- One of two parallel top members in the frame of a mould clamp that hangs from a lifting mast.
- On top, at mid-length, sits the mast's plate: 200 long, 240 across the pair and 12 thick. The two members lie 200 apart, centre to centre.
- Below hang four plates, 8 thick, that carry the jaws' guide rods. Their inner faces are 104 and 445 either side of the middle.
- Each half of the clamp, with its mould, hangs 750 N on the pair. Count it all at the jaw, 570 from the middle, since a mould may stick as it is lifted.
- Sag at the ends should stay below 1 mm, so that the jaws meet the moulds level.
- 60 a year, in wet cement dust.

Each member takes half of 750 N, and it bends most at the edge of the mast's plate, 100 from the middle. The moment is 375 × 470 = 0.18 kNm.

A 40 x 40 x 3 square tube has a section modulus of 4.7 cm³, so the stress is only 38 MPa and S235 is enough. Stiffness is the real test: 375 × 470³/(3 × 210,000 × 93,000) = 0.7 mm, inside the limit.

I run each tube through in one length instead of joining stubs to the plate, so the bending never crosses a weld in the middle. The length is 906, which brings the ends flush with the outer faces of the outer plates.

The tube has no holes. It is sawn square, welded to its neighbours in a jig and painted.

The part in CadQuery (millimetres):

```python
"""Clamp beam."""

import cadquery as cq

CLAMP_TUBE = (40, 40, 3)  # w along Y, h along Z, wall
WEB_X = (104, 445)
WEB_T = 8

w, h, wall = CLAMP_TUBE
corner_radius = wall + 1
length = 2 * (WEB_X[1] + WEB_T)

bore = (
    cq.Workplane("XY")
    .box(length, w - 2 * wall, h - 2 * wall)
    .edges("|X")
    .fillet(corner_radius - wall)
)

result = (
    cq.Workplane("XY")
    .box(length, w, h)
    .edges("|X")
    .fillet(corner_radius)
    .cut(bore)
)
```
